This half-case carries the works of one breaker pole. X runs back from the shoulder, Y up from the load end, Z right from the pole's middle (mm).

- Cover joint at Z −5.2; flat side at Z 12.7; mounting pan at X 60.3.
- Handle journals 3.6 diameter at (4, 54), to Z 7.5, turning 41° between stops.
- Cradle, 1.5 thick, 4.15 eye, at (32.7, 65).
- Armature trunnions 2 × 1.2 at (8, 34), to Z 7.2.
- Cam hub 7.7 diameter at (17, 39.3), to Z 7.7; its turning 4 mm square bar continues into the next pole.
- Line strap 9.7 × 1.6 leaves upward at X 29.
- Load strap 6.3 × 1.6 along Y 23.5, immovable when its wire is pulled.
- Arc chute 17.2 wide, X 44–53.8, Y 45.6–59.2.
- Lug 16.8 × 10 × 10.1, centred (26.6, 16.3), tilted 12°.
- Rivets, 3 diameter: (6, 74.6), (6.2, 41.5), (40.5, 16.3), (52.7, 66.2).
- Cover's spigots round the rivets, 6 diameter, 6 long.
- Calibration screw M3 along Y at X 3.1, driven from below; its nut, 5.5 across flats, at Y 21.1–23.5.
- Armature's spring 2.5 diameter, along Y at X 0.45, Y 34.6–41.6.
- Lug screw, head 7.2 diameter, driven from the front along the lug's 12°; its head may back out to 2.5 in front of (11.5, 13.1).
- 25 N spring load; arcing; 240 V.
- 300,000 a year.

An arc burns inside and 240 V stands across the wall, so I choose phenolic, compression moulded. The mould opens along Z, which forms every bearing and seat along the draw, with 0.6° of draft and lead-ins at the bearings.

The deepest general pocket leaves a 3.3 mm wall, or 2.7 mm under the outer recesses. The cradle turns on a 4 mm post moulded in one with the tray. The post runs on past the cradle to Z −3.5, so that the cover can steady its tip.

The ends of the front window stop the handle. Two pairs of ribs stand 1.52 mm apart and grip the 1.6 mm load strap, so a tug on the wire stays at the ribs. These ribs alone have no draft: over their 7.5 mm height it would open the gap by 0.16 mm, twice the bite. The bar's hole is at least 6.2 mm across, because the square bar measures 5.3 mm over its rounded corners and must turn. Sockets of 6.25 mm round the rivets locate the cover.

The model, in build123d:

```python
"""Base."""

from math import radians, tan
from build123d import *

PITCH = 25.4
DRAFT = 0.6
PLAY, SEAT_PLAY, LEAD_IN = 0.15, 0.2, 0.5
SIDE = PITCH / 2
SEAM = 5.2  # cover meets base this far left of the pole's middle
FLOOR = 9.4
BOTTOM, TOP, BACK = 9, 80, 60.3
BODY = [(0, BOTTOM), (BACK, BOTTOM, 1.2), (BACK, 21.5, 0.3), (59.2, 22, 0.3), (59.2, 63.2, 0.3), (BACK, 63.7, 0.3), (BACK, 74.8, 0.3),
        (58.8, 75.8, 0.3), (58.8, 81.4), (56, 81.4), (55, TOP), (0, TOP)]  # rear ledges take the clips of the mounting pan
FACE, FACE_SIDE, FACE_FROM, FACE_TO = -4.8, 10.2, 15.8, 72.5  # stands in the dead-front opening of a 1 inch panel
PAD_DEPTH, PAD_EDGE, PADS = 1.1, -0.3, [(31.4, 45.6), (62.8, 76)]  # sunk pads above and below the handle
RING_AT, RING_D, RING_BORE, RING_H = (38.8, 8), 3.4, 2.4, 0.2  # on the cover's lower pad
RELIEF_DEPTH, RELIEF_EDGE, RELIEF_FROM, RELIEF_TO = 0.25, 4.6, 72.8, 78  # shallow field on the upper shoulder
CLIP_SEAT, CLIP_SIDE = (52, 77.8), 4  # takes the line-end clip of the mounting pan
FIN_IN, FIN_OUT, FIN_FROM, FIN_TO, FIN_TOP, FIN_ROOT = 8, 11, 6, 49, 101.8, 2
PIP_AT, PIP_R, PIP_H = (31, 98.3), 1.7, 1.3
FIN_PANEL = (FIN_FROM + 3, TOP + 1.5, FIN_TO - 2, FIN_TOP - 2.5)
EAR_IN, EAR_OUT = 9, 11.3
EAR = [(5.7, 11), (5.7, 0, 1.5), (49.5, 0, 3), (51.2, 11)]
EAR_GAP = (5, -1, 52, BOTTOM + 0.4)  # the wire comes in between the ears
NOTCH_SIDE, NOTCH_R, LEDGE_IN, STEP_IN = 7.2, 0.8, 3.9, SEAM
STEP = [(24, 9.4), (24, 4.2), (32, 4.2, 3), (42, 10.5), (33, 10.5)]  # shields the lug from the vent
SIDE_RECESS_DEPTH = 0.6
SIDE_RECESSES = [[(43, 23, 3), (19.5, 15.5), (36, 10.6, 2), (47.5, 12, 3)],
                 [(54, 60.5), (38, 60), (28, 64.5), (40, 70.5), (45, 66), (54, 66)],
                 [(21, 67), (31, 68), (31, 73.3), (21, 73.3)],
                 [(6, 46.3), (6, 31.5, 2), (19, 30.3, 2), (19.6, 46.3)],
                 [(11.5, 76.6), (53, 76.6), (53, 78.2), (11.5, 78.2)],
                 [(2, 19), (14, 19), (14, 22.6), (2, 22.6)]]
RIVETS = [(6, 74.6), (6.2, 41.5), (40.5, 16.3), (52.7, 66.2)]
RIVET_D = 3
RIVET_SINK_D = 8.2
RIVET_SINK = 2
SPIGOT_D, SPIGOT_H, SPIGOT_PLAY = 6, 6, 0.25  # locate the cover and keep 8 of creepage to the rivets
FRONT_WALL = -1  # its inner face
CHAMBER = [(11, 77), (26, 77), (26, 74.2), (37.4, 74.2, 3), (37.4, 62.9),  # room for the mechanism: round the cradle
           (41.4, 62.9, 0), (41.4, 64.2, 0), (48.2, 64.2, 0), (48.2, 63.2, 0), (52, 60.8),  # round the fixed contact
           (56.5, 60.8), (56.5, 19, 4), (50, 12.5), (50, 8), (45.8, 8), (45.8, 14), (53.2, 21.4),  # vent along the back
           (53.2, 41), (50.5, 43.3), (37.5, 43.3, 0.8), (45.4, 38.2), (51.4, 37.4),  # rib that stops the arm and the cradle
           (51.4, 23.4), (36, 24.9), (30, 25.7), (19, 25.9), (17.2, 27.6), (9.4, 27.8), (7.2, 25.2),  # rib that the load strap is bent against
           (FRONT_WALL, 25.2), (FRONT_WALL, 35.8), (10.6, 36.4), (10.6, 45.4), (8, 47.4), (6.5, 61.5), (8, 66), (11, 69)]  # behind the face
DEEP = [(11.5, 76.5), (25.5, 76.5), (25.5, 73.7), (36.9, 73.7, 3), (36.9, 62.9), (42, 62.9), (42, 43.8), (35.9, 43.8, 1.3), (45.2, 37.7), (50.9, 36.9),
        (50.9, 24), (30, 26.2), (19.3, 26.4), (17.4, 28.2), (11.5, 28.3),  # room for the braid
        (11.5, 49.5), (20, 49.5), (21, 54), (26.3, 58.3), (26.3, 70.3), (11.5, 70.3)]  # the wall left standing keeps the arm and the kicker pin in
CORINGS = [[(43.5, 67.5), (47.5, 67.5), (49.5, 71.5), (56.5, 72), (56.5, 75.8), (50, 75.8), (50, 77.5), (43.5, 77.5)],
           [(2, 64.5), (5.5, 64.5), (6, 69.8), (2, 69.8)], [(45.2, 22), (51.2, 21.8), (45.2, 15.8)], [(51.6, 11.3), (58, 11.3), (58, 17.7)]]  # even out the walls
LAPS = [([(FRONT_WALL, 44.4), (-2.3, 44.4), (-2.3, 17.6), (0, 17.6), (0, 19), (FRONT_WALL, 19)], 7),  # lips of the cover, and their height: behind the face
        ([(56.5, 22), (57.8, 22), (57.8, 60), (56.5, 60)], 3)]  # along the vent
LAP_PLAY = 0.12
HANDLE_AT, ON_TILT, THROW = (4, 54), 19, 41
BARREL_R = 8
JOURNAL_D = 3.6
JOURNAL_END = 7.5
LEVER_T = 7
STRAP_T, STRAP_R = 1.6, 1.6
TAB_X = 29
TAB_TOP = 94.3
NECK_W = 9.7
CONTACT_AT = (45.4, 62)
CONTACT_H = 1.5
CONTACT_LEG = CONTACT_AT[1] + CONTACT_H + STRAP_T / 2
LINE_PATH = [(TAB_X, TAB_TOP), (TAB_X, 77), (40.2, 77), (40.2, CONTACT_LEG), (48.3, CONTACT_LEG)]
CRADLE_AT, CRADLE_T, POST_D, POST_END, POST_BOSS_D = (32.7, 65), 1.5, 4, 3.5, 7
ARMATURE_AT, ARMATURE_T = (8, 34), 1.2
ARMATURE_FACE = ARMATURE_AT[1] + ARMATURE_T / 2
GUIDE = [(26, ARMATURE_FACE - 0.04), (29, ARMATURE_FACE - 0.04), (29, 45), (26, 45), (26, 39.5), (22.2, 39.3), (22.2, 37.4), (26, 37.4)]  # ribs beside the cradle's leg; they also stop armature and cam
TRUNNION_SEAT = (ARMATURE_AT[0], ARMATURE_AT[1] + 0.1)
TRUNNION_END = 7.2
TRUNNION_SEAT_D = 2.5
RETURN_X = 0.45
RETURN_D = 2.5
RETURN_L = 7
BIMETAL_Y = 28.6
BIMETAL_FROM = FRONT_WALL + 0.6
CHUTE_SIDE = 8.6
CHUTE_FROM = 44
CHUTE_TO = 53.8
CHUTE_LOW = 45.6
CHUTE_HIGH = 59.2
SET_SCREW_X = 3.1
SET_SCREW_D = 3
NUT_Y = 21
NUT_AF = 5.5
NUT_H = 2.4
NUT_SEAT, SCREW_WAY = 3.3, (SET_SCREW_X - 1.7, 12, SET_SCREW_X + 1.7, 26)
NUT_KEEPER = (SET_SCREW_X - 2.4, NUT_Y + 0.4, SET_SCREW_X + 2.4, NUT_Y + NUT_H)
SPRING_KEEPER = (FRONT_WALL - 0.5, ARMATURE_FACE + 2, RETURN_X + 1, ARMATURE_FACE + RETURN_L - 0.5)
CAM_AT = (17, 39.3)
CAM_HUB_D = 7.6
CAM_END = 7.7
BAR_W = 4
LUG_PLACE = Location((11.5, 13.1), 12)
LUG_FROM = 7
LUG_TO = 23.8
LUG_L = 10
WIRE_FROM = 13.5
WIRE_TO = 19.6
SCREW_BACK, ROOF = 2.5, 3  # backed out, the lug screw's head meets a step in the notch's roof
NOTCH = [(-14, -3), (-14, ROOF), (-SCREW_BACK, ROOF, 0), (-SCREW_BACK, 4.2, 0), (6.5, 4.2, 1), (6.5, -6.8)]  # the driver's way to the screw
LOAD_W, LOAD_Y, LOAD_KNEE, LOAD_RUN = 6.3, BIMETAL_Y - STRAP_T / 2, 6.5, 23.5
LOAD_END = (LUG_PLACE * Pos(WIRE_TO - STRAP_T / 2, -LUG_L / 2)).position
LOAD_PATH = [(BIMETAL_FROM, LOAD_Y), (LOAD_KNEE, LOAD_Y), (LOAD_KNEE + LOAD_Y - LOAD_RUN, LOAD_RUN),
             (LOAD_END.X - (LOAD_RUN - LOAD_END.Y) * tan(radians(LUG_PLACE.orientation.Z)), LOAD_RUN), (LOAD_END.X, LOAD_END.Y)]
GRIPS, GRIP_D, GRIP_BITE = (13, 22), 1.4, 0.04  # the strap is pressed between two pairs of ribs, so the wire can't move the bimetal
STRAP_KEEPER = (GRIPS[0] + 1.5, LOAD_RUN - 0.7, GRIPS[1] - 1.5, LOAD_RUN + 0.7)


def outline(points, r=0.6):
    """A polygon with round corners; a third number is that corner's own radius."""
    with BuildSketch(mode=Mode.PRIVATE) as sketch:
        with BuildLine():
            FilletPolyline(*[p[:2] for p in points], radius=[p[2] if len(p) > 2 else r for p in points], close=True)
        make_face()
    return sketch.face()


def corners(x0, y0, x1, y1):
    return [(x0, y0), (x1, y0), (x1, y1), (x0, y1)]


def disc(at, d):
    return Face(Wire.make_circle(d / 2)).moved(Pos(*at))


def band(path, t, r):
    """The edge of a strip of thickness t that is bent along path with inner radius r."""
    with BuildSketch(mode=Mode.PRIVATE) as sketch:
        with BuildLine():
            FilletPolyline(*path, radius=r + t / 2)
        trace(line_width=t)
    return sketch.face()


def drafted(face, start, end, edge=0, draft=DRAFT):
    """A prism from Z = start to end that narrows by the draft; edge rounds its far rim."""
    solid = Solid.extrude(face, (0, 0, abs(end - start)))
    if draft:
        solid = solid.draft(solid.faces().sort_by(Axis.Z)[1:-1], Plane.XY, draft)
    if edge:
        solid = solid.fillet(edge, solid.faces().sort_by(Axis.Z)[-1].edges())
    return (solid if end > start else solid.mirror(Plane.XY)).moved(Pos(Z=start))


def bearing(at, d, mouth, floor):
    """A blind hole with a lead-in at its mouth."""
    lead = Solid.make_cone(d / 2 + LEAD_IN, d / 2 - LEAD_IN, 2 * LEAD_IN, Plane((*at, mouth)))
    return drafted(disc(at, d), mouth, floor) + lead


def case_outside(seam):
    """A half of the case before it is hollowed, from its seam outward."""
    with BuildPart() as half:
        add(drafted(outline(BODY), seam, SIDE))
        add(drafted(outline(corners(FACE, FACE_FROM, 2, FACE_TO), 0.8), seam, FACE_SIDE, 0.4))
        add(drafted(outline(EAR), seam, EAR_OUT, 0.4))
        if seam > 0:
            add(drafted(outline(corners(FIN_FROM, TOP - 3, FIN_TO, FIN_TOP), 1.2), seam, FIN_OUT, 0.4))
            add(drafted(outline(corners(*FIN_PANEL)), FIN_OUT, FIN_OUT - SIDE_RECESS_DEPTH), mode=Mode.SUBTRACT)
        for low, high in PADS:
            pad = outline(corners(FACE - 3, low, FACE + PAD_DEPTH, high), 1.5)
            add(drafted(pad, SIDE, PAD_EDGE), mode=Mode.SUBTRACT)
        if seam > 0:
            with BuildSketch(Plane.YZ.offset(FACE + PAD_DEPTH)), Locations(RING_AT):
                Circle(RING_D / 2)
                Circle(RING_BORE / 2, mode=Mode.SUBTRACT)
            extrude(amount=RING_H, both=True)
        add(drafted(outline(corners(-2, RELIEF_FROM, RELIEF_DEPTH, RELIEF_TO), 0), SIDE, max(seam, RELIEF_EDGE)), mode=Mode.SUBTRACT)
        for recess in SIDE_RECESSES:
            add(drafted(outline(recess), SIDE, SIDE - SIDE_RECESS_DEPTH), mode=Mode.SUBTRACT)
        for at in RIVETS:
            add(drafted(disc(at, RIVET_SINK_D), SIDE, SIDE - RIVET_SINK), mode=Mode.SUBTRACT)
    return half.part


seam = -SEAM
end = False

lever = [Location(HANDLE_AT, angle) * Pos(-reach, way * (LEVER_T / 2 + 0.1))
         for angle, way, reaches in ((-ON_TILT, 1, (2, 16)), (THROW - ON_TILT, -1, (16, 2))) for reach in reaches]
lug = corners(LUG_FROM - PLAY, -LUG_L / 2 - PLAY, LUG_TO + PLAY, LUG_L / 2 + PLAY)
ledge = [(5, -7, 1.5), (LUG_TO - 0.2, -7), (LUG_TO - 0.2, lug[0][1]), (*lug[0], 0), (lug[0][0], 3.5), (5, 3.5)]
nut_side = NUT_AF / 2 + PLAY
nut = corners(SET_SCREW_X - nut_side, NUT_Y, SET_SCREW_X + nut_side, NUT_Y + NUT_H + 2 * PLAY)
spring = corners(FRONT_WALL, ARMATURE_FACE, RETURN_X + RETURN_D / 2 + PLAY, ARMATURE_FACE + RETURN_L + 0.05)
chute = corners(CHUTE_FROM - SEAT_PLAY, CHUTE_LOW - SEAT_PLAY, CHUTE_TO + SEAT_PLAY, CHUTE_HIGH + SEAT_PLAY)
slot = STRAP_T + 2 * SEAT_PLAY, STRAP_R - SEAT_PLAY
pockets = [  # outline at the seam, and floor
    (outline(CHAMBER), SEAM), (outline(DEEP), FLOOR), *[(outline(coring), FLOOR) for coring in CORINGS],
    (disc(HANDLE_AT, 2 * BARREL_R + 0.7), SEAM), (outline([tuple(p.position)[:2] for p in lever], 0), SEAM),  # the window's ends stop the handle
    (outline(spring, 0.3), RETURN_D / 2 + PLAY), (outline(nut, 0), NUT_SEAT), (outline(corners(*SCREW_WAY), 0), SET_SCREW_D / 2 + 0.2),
    (outline(corners(*CLIP_SEAT, BACK + 1, TOP + 3)), CLIP_SIDE), (outline(corners(*EAR_GAP), 0), EAR_IN),
    (LUG_PLACE * outline(corners(4, -9, LUG_TO + PLAY, 4), 0), SEAM),
    (LUG_PLACE * outline(corners(WIRE_FROM, 0, WIRE_TO, 7), 0), LOAD_W / 2 + PLAY)]  # room for the wire's end
seats = [  # outline at the floor, which keeps its play whatever the draft, and floor
    (outline(chute, 0), CHUTE_SIDE + SEAT_PLAY), (LUG_PLACE * outline(lug, 0), SEAM),
    (band([*LINE_PATH[:-1], (LINE_PATH[-1][0] + SEAT_PLAY, CONTACT_LEG)], *slot), NECK_W / 2 + PLAY), (band(LOAD_PATH, *slot), LOAD_W / 2 + PLAY)]
bosses = [  # outline, foot and top
    (disc(CRADLE_AT, POST_BOSS_D), FLOOR, CRADLE_T / 2 + PLAY), (disc(CAM_AT, CAM_HUB_D + 5), FLOOR, SEAM),
    (LUG_PLACE * outline(ledge, 0.3), EAR_IN, LEDGE_IN), (outline(STEP), EAR_IN, STEP_IN)]
with BuildPart() as half:
    add(case_outside(seam))
    add(drafted(LUG_PLACE * outline(NOTCH, 1), seam, NOTCH_SIDE, NOTCH_R), mode=Mode.SUBTRACT)
    for face, floor in pockets:
        if floor > seam:
            add(drafted(face, seam, floor), mode=Mode.SUBTRACT)
    for face, floor in seats:
        if floor > seam:
            add(drafted(face, floor, seam, draft=-DRAFT), mode=Mode.SUBTRACT)
    for face, foot, top in bosses:
        add(drafted(face, foot, top))
    add(drafted(outline(GUIDE), FLOOR, CRADLE_T / 2 + PLAY, 0.4))
    for at, d, depth in ((HANDLE_AT, JOURNAL_D + 0.24, JOURNAL_END), (TRUNNION_SEAT, TRUNNION_SEAT_D, TRUNNION_END), (CAM_AT, CAM_HUB_D + 0.25, CAM_END)):
        add(bearing(at, d, SEAM, depth + SEAT_PLAY), mode=Mode.SUBTRACT)
    if not end:
        add(drafted(disc(CAM_AT, 1.6 * BAR_W), SEAM, SIDE), mode=Mode.SUBTRACT)
    if seam < 0:  # base: cradle post, ribs that grip the load strap, and sockets for the cover's spigots and lips
        add(drafted(disc(CRADLE_AT, POST_D), CRADLE_T, -POST_END, LEAD_IN))
        for x in GRIPS:
            for side in (1, -1):
                add(drafted(disc((x, LOAD_RUN + side * ((STRAP_T + GRIP_D) / 2 - GRIP_BITE)), GRIP_D), LOAD_W / 2 + PLAY, 1 - SEAM, LEAD_IN, draft=0))
        for at in RIVETS:
            add(drafted(disc(at, SPIGOT_D + SPIGOT_PLAY), seam, seam + SPIGOT_H + 0.2), mode=Mode.SUBTRACT)
        for lap, height in LAPS:
            add(drafted(Face(outline(lap, 0.3).outer_wire().offset_2d(LAP_PLAY)), seam, seam + height + 0.2), mode=Mode.SUBTRACT)
    else:  # cover: fin with its root and pip, socket for the post, spigots, lips and keepers
        add(drafted(outline(corners(FIN_FROM - 1, TOP - 0.2, FIN_TO + 1, FIN_TOP + 5), 0), seam, FIN_IN), mode=Mode.SUBTRACT)
        with BuildSketch(Plane.YZ.offset(FIN_FROM + 0.3)):
            add(outline([(TOP - 0.4, FIN_IN - FIN_ROOT), (TOP + FIN_ROOT - 0.2, FIN_IN - FIN_ROOT), (TOP + FIN_ROOT - 0.2, FIN_IN), (TOP - 0.4, FIN_IN)], 0))
            add(disc((TOP + FIN_ROOT - 0.2, FIN_IN - FIN_ROOT), 2 * FIN_ROOT), mode=Mode.SUBTRACT)
        extrude(amount=FIN_TO - FIN_FROM - 0.6)
        with Locations((*PIP_AT, FIN_IN - PIP_H + PIP_R)):
            Sphere(PIP_R, arc_size2=-10)
        add(bearing(CRADLE_AT, POST_D + SPIGOT_PLAY, CRADLE_T / 2 + PLAY, POST_END + 2 * PLAY), mode=Mode.SUBTRACT)
        for at in RIVETS:
            add(drafted(disc(at, SPIGOT_D), seam, seam - SPIGOT_H, LEAD_IN))
        for lap, height in LAPS:
            add(drafted(outline(lap, 0.3), seam, seam - height))
        for keeper, top in ((SPRING_KEEPER, RETURN_D / 2 + PLAY), (NUT_KEEPER, NUT_SEAT), (STRAP_KEEPER, LOAD_W / 2 + PLAY)):
            add(drafted(outline(corners(*keeper), 0.3), seam, top))
    for at in RIVETS:
        add(drafted(disc(at, RIVET_D + 3 * PLAY), SEAM - SPIGOT_H, SIDE), mode=Mode.SUBTRACT)

result = half.part
```
